Please design the plate that joins a glass lifter's tilt joint to its rotation spindle. Measure from the rotation axis and the plate's back face.

Behind it sits the spindle's 70 mm flange, with a 24.96 mm pilot through the middle and two 6 mm spring pins, 29 mm left and right of the axis, standing 8 mm proud of the flange. An M20 nut on a 40 mm washer clamps from the front.

A 25 mm thick upright steel sector stands on the front, its foot reaching from 24 to 95 mm above the axis. A 13.8 mm lock plunger slides through 72 mm below the axis, in a 26 mm steel barrel that also stands on the front. The turning frame runs 2 mm behind the back face, and the cover's opening round the plate is 206 mm.

It passes 0.56 kN m of bending from spindle to sector, and 5.4 kN of straight pull. Outdoors, 300 a year.

The sector's foot sets the diameter. Its outer corners lie 96 mm from the axis, so a 196 mm disc just carries them and still leaves 5 mm to the cover all round.

Bending has to travel from the sector's weld to the 70 mm flange through the plate alone. I make it 15 mm thick in S355, which welds well; my estimate is about 150 MPa at the weld, still to be tested.

The blank is laser cut. Welding the sector on one side pulls the disc, so the 25 mm bore, the 14 mm plunger hole and the pin holes are finished afterwards. The pin holes are blind, 8.5 mm deep for pins that stand 8 mm proud, and leave the front face whole. Both through holes have a 0.6 mm chamfer at the back to lead in pilot and plunger.

The part in CadQuery (millimetres):

```python
"""Hub disc."""

import cadquery as cq

DRILL_POINT = 0.3
DISC_D = 196
DISC_T = 15
DISC_LEAD = 0.6  # the back of each reamed hole is chamfered, for the spindle's pilot and the index pin
PILOT_D = 25
DOWEL_D, DOWELS_AT, DOWEL_DEPTH = 6, [(-29, 0), (29, 0)], 8.5  # spring pins ISO 8752 in drilled holes
INDEX_R = 72
INDEX_D = 14

disc = (
    cq.Workplane("XY")
    .circle(DISC_D / 2)
    .circle(PILOT_D / 2)
    .moveTo(0, -INDEX_R)
    .circle(INDEX_D / 2)
    .extrude(DISC_T)
    .faces("<Z")
    .edges()
    .filter(lambda e: e.radius() < INDEX_R)
    .chamfer(DISC_LEAD)
)

dowel_hole = (
    cq.Workplane("XZ")
    .polyline([
        (0, 0),
        (DOWEL_D / 2, 0),
        (DOWEL_D / 2, DOWEL_DEPTH),
        (0, DOWEL_DEPTH + DRILL_POINT * DOWEL_D),
    ])
    .close()
    .revolve(360, (0, 0), (0, 1))
)
for x, y in DOWELS_AT:
    disc = disc.cut(dowel_hole.translate((x, y, 0)))

result = disc
```
